Smooth plastic fingertips let a ball or an empty bottle slip. This pad gives the fingertips, the thumb tip and the thumb's housing of a toy hand their grip, holding about 1 N each, on nearly flat faces at least 15.8 mm long and 13 mm wide. On the fingertips it must also hide an opening that reaches from 5.5 mm behind the pad's centre to 1.3 mm in front of it, and from 1.3 to 5 mm to one side. A child puts it on without glue or tools, and 500,000 are used a year.

Soft foam follows a round object and grips it at a force as low as 1 N. Self-adhesive EVA sheet, 3 mm thick, needs no fastening features and can be die-cut in rows.

The outline is a rectangle, 15 mm along the finger and 13 mm across, with 2 mm corner radii. When centred it just fits the smallest face, with 0.4 mm to spare at each end and none at the sides. It overlaps the opening by at least 1.4 mm. An eight-sided pad of the same size, with 3 mm lengthwise and 4 mm across cut off each corner, is only 5.6 mm long each way from the centre at 5 mm to the side, so it covers the opening by 0.1 mm at most. That is too little for a pad that a child sets by hand: 0.5 mm too far forward, and a corner of the opening shows.

The shape is symmetrical both ways. One cutting die serves all five places, and a child can put the pad on with either end first.

CAD program (CadQuery, mm):

```python
"""Grip pad."""

import cadquery as cq

PAD_T = 3

result = (
    cq.Workplane("XY")
    .rect(15, 13)
    .extrude(PAD_T)
    .edges("|Z")
    .fillet(2)
)
```
